This part carries the push and pull of a small air cylinder from its piston to the customer's tooling. All positions are from the outer tip.

- Tooling: M4 x 0.7, at least 10 mm of thread.
- Guide: a bronze bush, 4.0 mm bore. Bush and a nitrile lip seal for a 4 mm rod sweep the length from 18 to 50.5.
- The seal is put on over the tip.
- Piston: a stack with a 3.0 mm hole, between end faces at 51.7 and 64.8. The hole's mouths open to 3.2 mm. Two O-rings 3 x 0.6 inside it seal on this part. The stack must be held both ways for life.
- Behind the piston there is a pocket 6 mm across, with 2.8 mm of depth past the stack.
- Load: blows of 250 N along the axis, in both directions.
- Moist air, no oiling. 60,000 a year.

The seal needs a smooth surface that doesn't rust, so this is stainless 304, turned at both ends, ground centreless to 3.97 mm and polished. That leaves 0.03 mm of play in the bush.

Behind the thread, a 3.4 mm neck and a taper from 11.5 to 12.3 mm lead the seal up to full diameter, well ahead of the swept length.

At 51.7 the rod steps down to a 2.97 mm tail. The shoulder takes inward blows: from 3.97 down to the 3.2 mm mouth is 4.3 mm², so 250 N gives 58 MPa. Outward blows pull on the tail's 6.9 mm², 36 MPa. A 0.1 mm radius eases the step and fits inside the mouth.

The tail's end has a lead-in for the O-rings. With the piston on, it is riveted into a head 4.5 mm across and 1.2 mm high. That can't unscrew, and it leaves 1.6 mm to the pocket's floor.

The part in CadQuery (millimetres):

```python
"""Piston rod. With its tail riveted over the piston; with open_tail, a length, as it leaves the machines."""

import math
import cadquery as cq

STROKE = 20
ROD_D = 4
OVERTRAVEL = 0.5  # the middle of the stroke's tolerance, +1/0
FRONT_WALL = 15
LEAD_ANGLE = 30
BREAK = 0.1
ROD_OUT = 16  # beyond the front face when retracted
ROD_PLAY = 0.03  # in the bush
ROD_THREAD = 10
RUN_OUT = 0.5
TIP_CHAMFER = 0.5
NECK_D, NECK_END, TAPER_END = 3.4, 11.5, 12.3
TAIL_D, TAIL_LEAD_IN = 3, 0.5  # carries the piston; the lead-in takes it through the gaskets
RIVET_D, RIVET_H = 4.5, 1.2  # the tail's end, spun over the piston
HALF_L = 5.25
HUB_L = 1.3
BUMPER_T = 1.5
ROD_FIT_D = ROD_D - ROD_PLAY
TAIL_FIT_D = TAIL_D - ROD_PLAY
THREAD_END = ROD_THREAD + RUN_OUT
TRAVEL = STROKE + OVERTRAVEL
HUB_END, BUMPER_END = HALF_L + HUB_L, HALF_L + BUMPER_T
TIP_Z, PISTON_Z = -(ROD_OUT + TRAVEL), FRONT_WALL + BUMPER_END  # with the rod out
PISTON_AT = PISTON_Z - TIP_Z  # the piston's middle, from the rod's tip
SHOULDER_AT, RIVET_AT = PISTON_AT - HUB_END, PISTON_AT + HUB_END
LEAD_SLOPE = math.tan(math.radians(LEAD_ANGLE))


def half_section(points):
    """A closed outline in the XZ plane from (diameter, z) corners, to be revolved about Z."""
    return cq.Workplane("XZ").polyline([(d / 2, z) for d, z in points]).close()


def rod_nose():
    """(diameter, z) from the tip: chamfer, thread, neck and the taper that leads the rod seal on."""
    return [
        (ROD_D - 2 * TIP_CHAMFER, 0), (ROD_D, TIP_CHAMFER), (ROD_D, THREAD_END),
        (NECK_D, THREAD_END + (ROD_D - NECK_D)), (NECK_D, NECK_END), (ROD_FIT_D, TAPER_END),
    ]


def rod_tail(length):
    """(diameter, z) from the shoulder to the end of a tail of that length, before it is riveted."""
    end = SHOULDER_AT + length
    return [(ROD_FIT_D, SHOULDER_AT), (TAIL_FIT_D, SHOULDER_AT), (TAIL_FIT_D, end - TAIL_LEAD_IN), (TAIL_FIT_D - 2 * TAIL_LEAD_IN * LEAD_SLOPE, end)]


open_tail = None

tail = rod_tail(open_tail or RIVET_AT - SHOULDER_AT + RIVET_H)
rod = (
    half_section([(0, 0), *rod_nose(), *tail, (0, tail[-1][1])])
    .revolve(360, (0, 0, 0), (0, 1, 0))
    .edges("%CIRCLE")
    .filter(lambda e: abs(e.Center().z - SHOULDER_AT) < BREAK and e.radius() < TAIL_D / 2)
    .fillet(BREAK)
)
if not open_tail:
    rivet = (
        cq.Workplane("XY", origin=(0, 0, RIVET_AT))
        .circle(RIVET_D / 2)
        .extrude(RIVET_H)
        .faces(">Z")
        .edges()
        .fillet(RIVET_H / 2)
    )
    rod = rod.union(rivet)

result = rod
```
